This part closes the front end of a shallow drip tray and gives the user something to pull.

Take the tray's underside as height zero and its front face as depth zero.
- The tray body is 1 mm stainless 304 sheet, 396 mm wide and 14 mm high. The part closes its end for good and must seal it.
- The tray passes through an opening 398 mm wide and 17 mm high. When pushed home, its front face is flush with the panel round that opening.
- The floor that the tray slides on ends 1 mm in front of the face. Below that there is free space for fingers.
- The cabinet's front is 16 mm ahead of the face, and nothing may project beyond it.
- Pulling out a full tray takes about 20 N.
- Salt buffer wets the inside. Make 100 a year.

One bent sheet can be both the end wall and the handle. It is 1 mm 304, the same as the tray body, so the two melt evenly at the weld.

The wall is 396 mm wide and rises to 16 mm, 2 mm above the tray's sides and 1 mm below the top of the opening. Along its top edge the sheet bends forward into a lip that reaches 12 mm out. That is 11 mm past the edge of the sliding floor, so fingers fit underneath with the thumb on top, and still 4 mm inside the cabinet's front.

Even 20 N upward at the lip's edge, over 80 mm of its width, gives 240 N mm on a section modulus of 13 mm³, or 18 N/mm². No hem or thicker sheet is needed. The lip's two outer corners are rounded to 5 mm because hands meet them. A separate handle would need holes or more welds in a wall that has to stay tight.

The model, in FreeCAD:

```python
"""Tray front. The tray's underside is z = 0; the front face is at y = -339, and the lip reaches forward, towards -y."""

import math

import FreeCAD as App
import Part
from FreeCAD import Vector

TRAY_X, TRAY_Y, TRAY_H, TRAY_T, TRAY_LIP = 198, (-339, 150), 14, 1, 12  # the tray holds 2.5 L and slides out through the panel's opening


def bent_section(x, points, t):
    """Sheet of thickness t along a middle line, with an inside radius of t at each bend."""
    (face, bottom), (_, top), (tip, _) = points
    y, z = face - 1.5 * t, top - 1.5 * t  # centre of the bend
    c = math.sqrt(0.5)

    p1 = Vector(x, face + t / 2, bottom)
    p2 = Vector(x, face + t / 2, z)
    p3 = Vector(x, y, top + t / 2)
    p4 = Vector(x, tip, top + t / 2)
    p5 = Vector(x, tip, top - t / 2)
    p6 = Vector(x, y, top - t / 2)
    p7 = Vector(x, face - t / 2, z)
    p8 = Vector(x, face - t / 2, bottom)
    outside = Vector(x, y + 2 * t * c, z + 2 * t * c)
    inside = Vector(x, y + t * c, z + t * c)

    edges = [
        Part.LineSegment(p1, p2).toShape(),
        Part.Arc(p2, outside, p3).toShape(),
        Part.LineSegment(p3, p4).toShape(),
        Part.LineSegment(p4, p5).toShape(),
        Part.LineSegment(p5, p6).toShape(),
        Part.Arc(p6, inside, p7).toShape(),
        Part.LineSegment(p7, p8).toShape(),
        Part.LineSegment(p8, p1).toShape(),
    ]
    return Part.Face(Part.Wire(edges))


face, top, tip = TRAY_Y[0] + TRAY_T / 2, TRAY_H + 1.5 * TRAY_T, TRAY_Y[0] - TRAY_LIP
section = bent_section(-TRAY_X, [(face, 0), (face, top), (tip, top)], TRAY_T)
end = section.extrude(Vector(2 * TRAY_X, 0, 0))
corners = [
    e for e in end.Edges
    if abs(e.CenterOfMass.y - tip) < 1e-4 and abs(abs(e.CenterOfMass.x) - TRAY_X) < 1e-4
]
end = end.makeFillet(5, corners)

result = end
Part.show(result)
```
